The first link of a robot arm turns ±132° about a vertical shoulder axis. A lug under it meets a fixed stop at each end, and this part softens the contact in slow overruns.

- Lug: 12 mm radially by 30 mm across, corners R3, centred 82 mm from the axis. Its lowest 6 mm are free for the part; above that it is wider.
- Stops: two upright round heads, 13 mm across, 86.1 mm from the axis and 149.3° either side of the lug's middle position. They cover the full 6 mm.
- No touch within ±132°; the link must be stopped before 136°, where it would hit a cable fitting.
- A fixed flange of 68 mm radius stands inside the lug's path.
- Oil and coolant mist; 500 a year.

Both sides of the lug need a cushion, so one closed ring goes round it. It cannot be fitted the wrong way round, and it is glued on. The inside follows the lug, 12 x 30 mm with R3 corners, and the height is the free 6 mm.

The wall is the real choice. At 3 mm the rubber meets the stop at 132.7° and would be pressed flat at 134.8°, before the link reaches the cable fitting. A 4 mm wall would already touch at 132.0°, the end of the working range. The ring's inner side lies 73 mm from the axis, 5 mm clear of the flange.

Nitrile rubber stands the oil. The shape is the same through its height, so a steel-rule die cuts it from 6 mm sheet.

The model, in build123d:

```python
"""Shoulder bumper."""

from build123d import *

STOP_LUG_X = 82
STOP_LUG_L = 12
STOP_LUG_W = 30
STOP_LUG_CORNER = 3
BUMPER_WALL = 3
BUMPER_H = 6


def level(z):
    return Plane.XY.offset(z)


def lug_outline(grow=0.0, z=0.0):
    with BuildSketch(level(z)) as plan:
        with Locations((STOP_LUG_X, 0)):
            RectangleRounded(STOP_LUG_L + 2 * grow, STOP_LUG_W + 2 * grow, STOP_LUG_CORNER + grow)
    return plan.sketch


def bumper_outline(z=0.0):
    edge, lug = lug_outline(BUMPER_WALL), lug_outline()
    with BuildSketch(level(z)) as plan:
        add(edge)
        add(lug, mode=Mode.SUBTRACT)
    return plan.sketch


with BuildPart() as bumper:
    extrude(bumper_outline(), BUMPER_H, dir=(0, 0, 1))

result = bumper.part
```
